People read and set a flow controller through this cap. The datum is its seat on the case rim, with x and y from the centre.

- **Case:** 90 × 37 mm outside, 86 × 33 mm inside; M3 screws come through its long sides at x ±38.5, 3.95 mm below the seat.
- **Circuit board:** top face 5.8 mm below the seat, holes for 2.2 mm screws at (−38.5, 0), (9, ±11), (29, 0).
- **Four switches:** 3.5 mm buttons at (20.7, 0), (37.3, 0), (29, ±8.3), tops 2.2 mm above the seat.
- **Film:** bonded on top, 0.1 mm above the buttons; it flexes inside key rims 9.8 mm across.
- **Display:** 31 × 28 × 2.8 mm under the cap at x −12, tail towards +x; 24.5 mm square view at x −13 under a 27 × 27 × 1 mm pane.
- **Lights:** bar 2.5 mm wide at x −32, showing at y −13 to 8.5 and 11 to 13; 4.8 mm lamp at (19, 10.5).

Presses stay under 4 N. It gets wiped damp. 4,000 a year.

The buttons set the thickness: their tops are 2.2 mm above the seat and the film needs 0.1 mm more, so the plate is 2.3 mm. It is moulded in PC-ABS, which gives the posts, ears and ribs in one shot.

The film must give at each key yet stay bonded all round. One well, 29 mm across and 0.5 mm deep, lies under all four keys and reaches 1.3 mm past their rims. Each button comes up through a 5 mm hole. An 8 mm land stays at full height round the lamp, so the film is bonded there too.

The pane drops into a pocket 1 mm deep and lies flush under the film. Ribs 2.5 mm high locate the display on three sides; the fourth is open for its tail.

Four posts, 5.8 mm high, carry the board. One stands in the middle of the keys, 8.3 mm from each, so a press hardly bends the board. At the corners, ears 4 mm thick hold brass M3 inserts, because the case screws get undone for service.

CAD program (CadQuery, mm):

```python
"""Top cap. z counts from the underside of the controller; the seat on the case rim is at z = CAP_Z, 95.45 mm."""

import cadquery as cq
from math import radians, tan

LENGTH, WIDTH, HEIGHT = 90, 37, 98
SIDE = WIDTH / 2
WALL, DRAFT = 2, 0.5
SLOPE = tan(radians(DRAFT))
BODY_Y = SIDE - WALL
LOW_SCREW_X, LOW_SCREW_Z = 28.5, 8.5
FILM_T = 0.25
CAP_T = 2.3
CAP_TOP = HEIGHT - FILM_T
CAP_Z = CAP_TOP - CAP_T
TOP_SCREW_X, TOP_SCREW_Z = 38.5, 91.5
CASE_SCREWS = [(s * x, z) for x, z in ((LOW_SCREW_X, LOW_SCREW_Z), (TOP_SCREW_X, TOP_SCREW_Z)) for s in (-1, 1)]
EAR_W, EAR_T, INSERT_D = 8, 4, 4
BOSS_D, PILOT_D, PILOT_L = 4.4, 1.75, 6.9
SCREEN_X, VIEW, PANE, PANE_T = -13, 24.5, 27, 1
LCD_L = 31
LCD_W = 28
LCD_X = SCREEN_X + 1
BAR_X = -32
BAR_T = 2.5
BAR_SPANS = [(-13, 8.5), (11, 13)]
LAMP_AT = (19, 10.5)
LAMP_HOLE = 5.1
WINDOWS = [(SCREEN_X, 0, VIEW, VIEW), *((BAR_X, (low + high) / 2, BAR_T + 0.4, high - low + 0.4) for low, high in BAR_SPANS)]
WINDOW_R = 0.55
KEY_X = 29
KEY_STEP = 8.3
KEY_HOLE = 5
KEYS = [(KEY_X - KEY_STEP, 0), (KEY_X, KEY_STEP), (KEY_X + KEY_STEP, 0), (KEY_X, -KEY_STEP)]
SWITCH_H = 8
KEY_PLAY = 0.1
WELL_D = 29
WELL_H = 0.5
LAMP_LAND = 8
DISPLAY_TOP = CAP_TOP - KEY_PLAY - SWITCH_H
DISPLAY_SCREWS = [(-38.5, 0), (9, -11), (9, 11), (KEY_X, 0)]


def board_post(high):
    """z = 0 is the face that the board lies on."""
    lean = 2 * high * SLOPE
    return (
        cq.Workplane("XZ")
        .polyline([
            (PILOT_D / 2, 0),
            (BOSS_D / 2, 0),
            ((BOSS_D + lean) / 2, high),
            ((PILOT_D - lean) / 2, high),
        ])
        .close()
        .revolve(360, (0, 0, 0), (0, 1, 0))
    )


def top_openings():
    openings = cq.Workplane("XY", origin=(0, 0, CAP_Z)).moveTo(*LAMP_AT).circle(LAMP_HOLE / 2).extrude(CAP_T)
    for x, y, length, width in WINDOWS:
        window = (
            cq.Workplane("XY", origin=(x, y, CAP_Z))
            .rect(length, width)
            .extrude(CAP_T)
            .edges("|Z")
            .fillet(WINDOW_R)
        )
        openings = openings.union(window)
    return openings


under = cq.Plane(origin=(0, 0, CAP_Z))
cap = cq.Workplane(under).rect(LENGTH, WIDTH).extrude(CAP_T).edges("|Z").fillet(0.8)
cap = cap.cut(top_openings())
cap = cap.cut(cq.Workplane(under).pushPoints(KEYS).circle(KEY_HOLE / 2).extrude(CAP_T))

# one well under all keys, over which the film is free to give
well_floor = cq.Plane(origin=(0, 0, CAP_TOP - WELL_H))
lamp_land = cq.Workplane(well_floor).moveTo(*LAMP_AT).circle(LAMP_LAND / 2).extrude(WELL_H)
well = cq.Workplane(well_floor).moveTo(KEY_X, 0).circle(WELL_D / 2).extrude(WELL_H).cut(lamp_land)
cap = cap.cut(well)

pane = cq.Workplane("XY", origin=(SCREEN_X, 0, CAP_TOP)).rect(PANE + 0.4, PANE + 0.4).extrude(-PANE_T)
cap = cap.cut(pane)

# ears for the case screws
ears = (
    cq.Workplane(under)
    .workplane(invert=True)
    .rarray(2 * TOP_SCREW_X, 2 * BODY_Y - EAR_T, 2, 2)
    .rect(EAR_W - 0.4, EAR_T)
    .extrude(EAR_W, taper=DRAFT)
)
inserts = cq.Workplane("XZ").pushPoints(CASE_SCREWS[2:]).circle(INSERT_D / 2).extrude(BODY_Y, both=True)
cap = cap.union(ears).cut(inserts)

# ribs round three sides of the display
display = cq.Workplane(under).moveTo(LCD_X, 0).rect(LCD_L + 0.4, LCD_W + 0.4).extrude(-2.5)
ribs = cq.Workplane(under).moveTo(LCD_X - 1, 0).rect(LCD_L + 0.6, LCD_W + 2.6).extrude(-2.5).cut(display)
cap = cap.union(ribs)

# posts for the display board
post = board_post(CAP_Z - DISPLAY_TOP)
for x, y in DISPLAY_SCREWS:
    cap = cap.union(post.translate((x, y, DISPLAY_TOP)))
pilots = (
    cq.Workplane("XY", origin=(0, 0, DISPLAY_TOP))
    .pushPoints(DISPLAY_SCREWS)
    .circle(PILOT_D / 2 - 0.1)
    .extrude(PILOT_L)
)
cap = cap.cut(pilots)

result = cap
```
